A 13.5 kg battery hangs in our spraying drone on two upright plastic tongues, one at each end. I need the soft seat between each tongue's top and the flat ledge inside the battery's groove, which covers it. The seat is glued to the tongue.

The tongue's top is flat over 27.9 mm across and 18 mm deep, and nothing may overhang it, since the battery slides down past its edges. The worst load is a hard landing at 2 g, which puts 13.5 x 9.81 x 2 / 2 = 132 N on each seat. The battery is changed many times a day, in dust, water and spray residue. Quantity: 2,000 a year.

This is a plain pad, so it should cost almost nothing: EPDM sheet, cut on a steel-rule die. EPDM stands weather and water, and a flat shape needs no mould.

The pad is 26 by 15 mm, which leaves about 0.9 mm at each end and 1.5 mm at each side of the tongue's top. The descending battery therefore can't catch an edge and peel it. The corners are rounded to 2 mm for the same reason. At 132 N the pressure is 132 / 387 = 0.34 MPa, which is light for solid rubber. The sheet is 3 mm thick, enough to even out the contact between ledge and tongue.

The part in CadQuery (millimetres):

```python
"""Battery seat."""

import cadquery as cq

GUIDE_PAD = (26, 15, 3)

result = (
    cq.Workplane("XY")
    .box(*GUIDE_PAD, centered=(True, True, False))
    .edges("|Z")
    .fillet(2)
)
```
